A robot's forearm turns about its own length on a shaft that links it to a gear deep in the elbow, with wires passing through the middle of both. A 17.5 mm tube guards them inside the gear only, and ends at the shaft's foot; from there they need a way 18 mm wide. From the gear's output face (45 mm pilot standing 2 mm into the shaft, six M4 on a 38 mm circle, and the tube's flange of 30 mm diameter and 2 mm thickness lying on it), the passage is 55 mm wide for 65.5 mm and 68 mm wide beyond; a ball bearing of 60 mm bore sits from 83.5 to 93.5 mm, a 58 mm lip seal touches at 96 mm, and the forearm, with a 54 mm bore 12 mm deep and six M5 on a 44 mm circle, seats at 116.5 mm. It carries 43 N m of torque and 37 N m of steady bending, up to 137 N m in a hard stop; 1,200 a year.

The M4 screws at the gear can only be reached from the forearm's end. Six 8 mm holes through the thick head let screws and driver in, and the waist below is 29 mm so that the screw heads pass beside it.

With an 18 mm bore, that waist bends at 137,000 / 2,039 mm³ = 67 MPa in the worst stop. 7075-T6 takes this with margin at a third of steel's weight. The waist runs into the head with a 3 mm fillet, where bending is highest. At the foot only 0.8 mm fits beside the screw heads.

The shaft is turned from bar and hard anodised for the seal. Waist and fillets are masked, because the brittle coat would start cracks there. The journal is 59.98 mm and slides in the bearing, with 0.5 mm free beside the inner ring, so the gear's own bearing locates the forearm. The M5 threads sit between the driver holes.

The part in build123d (millimetres):

```python
"""J4 shaft."""

import math
from collections import namedtuple
from build123d import *

FRONT = (1, 0, 0)
RIGHT = (0, -1, 0)
UP = (0, 0, 1)
LEAD = 0.5  # lead-in chamfers
PLAY = 0.04  # comes off each pilot
JOURNAL_FIT = -0.02
RAMP = (1, 3)  # a seal track's lead-in, 18 degrees: on the radius, along the axis
PITCH = {2.5: 0.45, 3: 0.5, 4: 0.7, 5: 0.8, 6: 1, 8: 1.25, 10: 1.5}
CLEAR = {2.5: 2.9, 3: 3.4, 4: 4.5, 5: 5.5, 6: 6.6, 8: 9, 10: 11}
HEAD = {2.5: (4.5, 2), 3: (5.5, 2.5), 4: (7, 3), 5: (8.5, 4), 6: (10, 5), 8: (13, 6), 10: (16, 8)}  # ISO 4762: across, key
ELBOW_REAR = -68
NECK_X = 79
NECK_FLOOR = 91
NECK_PCD = 44
Bearing = namedtuple("Bearing", "name d od w grams kind", defaults=["thin section ball bearing {}-2RS"])
B6812 = Bearing("6812", 60, 78, 10, 105)
MOUNTING = "size ratio rated peak  od flange pcd n m  body  out out_d out_pcd out_n out_m  hub_t out_screw "
Reducer = namedtuple("Reducer", MOUNTING + "lid bore in_d in_pcd grams kind")
SIZE17 = Reducer(17, 80, 18, 43, 79, 6, 71, 12, 3, 62, 42.5, 45, 38, 6, 4, 6, 12, lid=5, bore=19, in_d=32, in_pcd=25.5, grams=1000, kind="hollow-shaft")
OUT_PILOT = 2
J4_SEAL = (58, 80, 8)
J4_PILOT = 54
J4_BEARING_X = 58
J4_FILLET = 3
FOOT_FILLET = 0.8
J4_OUT = ELBOW_REAR + SIZE17.out
FLOAT = 0.5  # beside a support bearing's inner ring: the reducer's crossed rollers alone locate a link
TUBE_FLANGE = 2


def polar(r, angle):
    return r * math.cos(math.radians(angle)), r * math.sin(math.radians(angle))


def ring(pcd, n, start=0.0):
    return [polar(pcd / 2, start + 360 * k / n) for k in range(n)]


def face_at(way, at):
    """A face that looks along way, at that coordinate. Places on it are (x, y), (x, z) or (y, z) of the link."""
    return {UP: Plane.XY.offset(at), RIGHT: Plane.XZ.offset(-at), FRONT: Plane.YZ.offset(at)}[way]


def outline(circles, inset=0.0):
    """Circles (x, y, r), taken counter-clockwise and joined by tangents. A negative r is a hollow."""
    rounds = [(Vector(x, y), r - inset) for x, y, r in circles]
    pairs = list(zip(rounds, rounds[1:] + rounds[:1]))
    out = [(b - a).normalized().rotate(Axis.Z, -math.degrees(math.acos((ra - rb) / (b - a).length))) for (a, ra), (b, rb) in pairs]
    edges = []
    for k, ((a, ra), (b, rb)) in enumerate(pairs):
        edges.append(Edge.make_tangent_arc(a + out[k - 1] * ra, out[k - 1].rotate(Axis.Z, 90), a + out[k] * ra))
        edges.append(Edge.make_line(a + out[k] * ra, b + out[k] * rb))
    return Wire(edges)


def rounded(points, r):
    return [(x, y, r) for x, y in points]


def prism(circles, plane, length, inset=0.0):
    return Solid.extrude(Face(plane * outline(circles, inset)), plane.z_dir * length)


def stepped(z, steps, inside=False, lead=LEAD):
    """A turned profile (r, z) from z through steps (diameter, up to z), with a chamfer on each corner that stands out."""
    way, points = -1 if inside else 1, []
    for k, (d, to) in enumerate(steps):
        r = d / 2
        first = k == 0 or way * (d - steps[k - 1][0]) > 2 * lead
        last = k == len(steps) - 1 or way * (d - steps[k + 1][0]) > 2 * lead
        points += [(r - way * lead, z), (r, z + lead)] if first else [(r, z)]
        points += [(r, to - lead), (r - way * lead, to)] if last else [(r, to)]
        z = to
    return points


def ramped(profile, d, z, ramp=RAMP):
    """A profile whose seal track or journal, of diameter d, ends at z in a lead-in."""
    k = min((k for k, (r, _) in enumerate(profile) if r == d / 2), key=lambda k: abs(profile[k][1] - z))
    out = 1 if z > profile[k][1] else -1
    moved = {k: (d / 2, z - out * ramp[1]), k + out: (d / 2 - ramp[0], z)}
    points = [moved.get(n, p) for n, p in enumerate(profile)]
    return points[:1] + [b for a, b in zip(points, points[1:]) if math.dist(a, b) > 0.001]


def turned(outer, inner=None):
    """The solid between two profiles (r, z)."""
    inner = inner or [(0, outer[0][1]), (0, outer[-1][1])]
    return Solid.revolve(Face(Wire.make_polygon([(r, 0, z) for r, z in [*outer, *inner[::-1]]])), 360, Axis.Z)


Cut = namedtuple("Cut", "name kind way spots size depth through")


def cut(name, kind, plane, places, size, depth, behind=False, through=False):
    """A feature at places on a plane; the tool comes from the side that the plane looks to, or from behind it."""
    return Cut(name, kind, plane.z_dir * (-1 if behind else 1), [plane.from_local_coords(p) for p in places], size, depth, through)


def tap_drill(feature):
    """Diameter and depth of the hole under a thread."""
    pitch = PITCH[feature.size]
    return feature.size - pitch, feature.depth + (0 if feature.through else 2 * pitch)


def cutter(feature):
    """What a feature takes away."""
    _, kind, way, spots, size, depth, through = feature
    if kind in ("face", "pad"):  # spots are corner centres, size their radius
        plane = Plane(spots[0], z_dir=(spots[1] - spots[0]).cross(spots[2] - spots[1]))
        flat = [tuple(plane.to_local_coords(s))[:2] for s in spots]
        return [Solid.extrude(Face(plane * outline(rounded(flat, size))), way * depth)]
    r = size / 2
    if kind == "slot":
        along = spots[1] - spots[0]
        return [prism([(0, 0, r), (along.length, 0, r)], Plane(spots[0], along, way), depth)]
    if kind == "oblong":
        along = spots[1] - spots[0]
        ends, floor = [(0, 0, r), (along.length, 0, r)], Plane(spots[0], along, way)
        mouth = prism(ends, floor.offset(depth - LEAD), 2 * LEAD, -LEAD)
        return [prism(ends, floor, depth - LEAD) + mouth.chamfer(LEAD, None, mouth.edges().group_by(Axis(spots[0], way))[0])]
    if kind == "groove":
        x, _, z = spots[0]
        return [Plane((0, 0, z), z_dir=way) * turned(*[[(x + s * r, 0), (x + s * r, depth)] for s in (1, -1)])]
    if kind == "bore":
        profile = [(r, 0), (r, depth - LEAD), (r + LEAD, depth)]
    elif kind in ("pocket", "seat", "spot"):
        profile = [(r, 0), (r, depth)]
    elif kind == "tap" and not through:
        core, deep = tap_drill(feature)
        profile = [(core / 2, -deep), (core / 2, -depth), (r, -depth), (r, 0)]
    elif kind == "ream" and not through:
        profile = [(r - 0.1, -depth - 0.6), (r - 0.1, -depth), (r, -depth), (r, 0)]
    else:
        profile = [(r, -depth), (r, 0)]
    return [Plane(s, z_dir=way) * turned(profile) for s in spots]


def machine(features):
    """Takes the features off the part that is being built, one after the other."""
    for feature in features:
        add(cutter(feature), mode=Mode.SUBTRACT)


def output_holes(unit):
    return ring(unit.out_pcd, unit.out_n)


Turned = namedtuple("Turned", "outer inner cuts fillets", defaults=[()])


def tube_sizes(unit):
    """Flange, outside and bore of the tube that lines a reducer."""
    return unit.bore + 11, unit.bore - 1.5, unit.bore - 4.5


def output_shaft(unit, bearing, track, pilot, journal, length, waist_d, waist_fillet, bore, screws, m):
    """A stepped hollow shaft on a reducer's output. Its own screws are reached through holes in the journal; track: the seal's diameter, and where its lead-in starts."""
    foot, head, collar = unit.hub_t, HEAD[unit.out_m][0], journal - FLOAT
    steps = [(unit.out_d + 6, foot), (waist_d, journal - foot), (bearing.d + 5, collar), (bearing.d + JOURNAL_FIT, journal + bearing.w), track, (pilot - PLAY, length)]
    outer = ramped(stepped(-OUT_PILOT, steps), *steps[3], ((steps[3][0] - track[0]) / 2, 1))
    outer = ramped(outer, *track, ((track[0] - pilot + PLAY) / 2, 5.5))
    inner = stepped(-OUT_PILOT, [(unit.out_d, 0), (tube_sizes(unit)[0], TUBE_FLANGE), (bore, length)], inside=True)
    top, fillets = face_at(UP, length), [((waist_d / 2, foot), FOOT_FILLET), ((waist_d / 2, journal - foot), waist_fillet)]
    return Turned(outer, inner, [cut("output screws", "drill", Plane.XY, output_holes(unit), CLEAR[unit.out_m], foot, behind=True, through=True),
                                 cut("way for the driver", "drill", top, output_holes(unit), head + 1, length - journal + foot + waist_fillet, through=True),
                                 cut("link screws", "tap", top, screws, m, 13.5)], fillets)


J4_SHAFT = output_shaft(SIZE17, B6812, (J4_SEAL[0], NECK_X - LEAD - J4_OUT), J4_PILOT, J4_BEARING_X - J4_OUT, NECK_FLOOR - J4_OUT, 29, J4_FILLET, 18, ring(NECK_PCD, 6, 30), 5)
piece = J4_SHAFT

with BuildPart() as part:
    with BuildSketch(Plane.XZ) as profile:
        with BuildLine():
            Polyline(*piece.outer, *piece.inner[::-1], close=True)
        make_face()
        for corner, radius in piece.fillets:
            fillet(profile.vertices().sort_by_distance(corner)[0], radius)
    revolve(axis=Axis.Z)
    machine(piece.cuts)

result = part.part
```
